This fixed vertical fin keeps an underwater glider's tail straight. It stands out above and below a slender tail cone. Origin: the forward cross bolt, on the tail's centre line; x runs aft.

- The tail and the plastic core inside it share a through slot, 7.2 wide at its narrowest, from x = -15.5 to +68.5 with round ends. The fin must pass through from above.
- Two M6 bolts cross the slot at x = 0 and x = +48 and clamp the core on the fin.
- The tail's outside radius falls from 37.3 at the slot's front to 30.3 at its back.
- Crews grab it: 100 N sideways at either tip.
- Seawater to 1000 m, so no hollow that holds air.
- Drag should be low at 0.2 m/s.
- 30 a year.

One piece through the slot needs no joint between the upper and lower blades. It is milled from phenolic laminate, which doesn't corrode and has no cavity to crush.

The middle is a flat tang, 77 × 7 mm and 74 high, so it just emerges from the tail. Two 6.6 mm holes take the bolts. Both blades are thinner than the slot, so either one passes through it.

Each blade is a symmetric foil. It tapers from a 71 mm chord and 6.8 mm thickness at the tang to 36 and 4.5 mm at the tip. The whole fin is 392 mm high. The trailing edge is straight and 1.6 mm thick.

100 N at a tip acts 159 mm from the blade's root: 15.9 N m on a section modulus of about 287 mm³ gives 55 MPa.

Both faces are milled lying flat, and the outline is cut last, leaving tabs that steady the thin blades.

CAD program (CadQuery, mm):

```python
"""Rudder. x runs aft from the glider's nose, so the forward bolt, the brief's origin, is at x = 1777; y runs to starboard, z up."""

import cadquery as cq

CLEARANCE = {2: 2.4, 2.5: 2.9, 3: 3.4, 4: 4.5, 5: 5.5, 6: 6.6}  # ISO 273, medium

RUDDER_FRONT, RUDDER_BACK, RUDDER_THICK = 1765, 1842, 7
RUDDER_BOLTS_X = (1777, 1825)
RUDDER_MIDDLE = (RUDDER_FRONT + RUDDER_BACK) / 2
TRAILING_EDGE = 1.6
RUDDER_HALF_SPAN, RUDDER_TANG, RUDDER_ROOT_CHORD, RUDDER_TIP_CHORD, RUDDER_TIP_THICK = 196, 37, 71, 36, 4.5
FOIL = [(0, 0), (0, 0.43), (0.2, 0.67), (0.55, 0.52)]  # control points of a symmetric section, in chords and thicknesses


def foil_points(back, chord, thick):
    front = back - chord
    return [*((front + u * chord, v * thick) for u, v in FOIL), (back, TRAILING_EDGE / 2)]


def foil(z, *sizes):
    """The section's outline at height z, with both sides joined into one smooth curve round the nose."""
    points = foil_points(*sizes)
    outline = (
        cq.Workplane("XY", origin=(0, 0, z))
        .moveTo(*points[-1])
        .bezier(points[::-1])
        .bezier([(u, -v) for u, v in points])
        .close()
    )
    return cq.Face.makeFromWires(outline.val()).clean().outerWire()


blade = cq.Workplane(obj=cq.Solid.makeLoft(
    [foil(RUDDER_TANG, RUDDER_BACK, RUDDER_ROOT_CHORD, RUDDER_THICK - 0.2),
     foil(RUDDER_HALF_SPAN, RUDDER_BACK, RUDDER_TIP_CHORD, RUDDER_TIP_THICK)],
    True,
))

bolt_holes = (
    cq.Workplane("XZ")
    .pushPoints([(x, 0) for x in RUDDER_BOLTS_X])
    .circle(CLEARANCE[6] / 2)
    .extrude(RUDDER_THICK, both=True)
)

rudder = (
    cq.Workplane("XY", origin=(RUDDER_MIDDLE, 0, 0))
    .box(RUDDER_BACK - RUDDER_FRONT, RUDDER_THICK, 2 * RUDDER_TANG)
    .union(blade)
    .union(blade.mirror("XY"))
    .cut(bolt_holes)
)

result = rudder
```
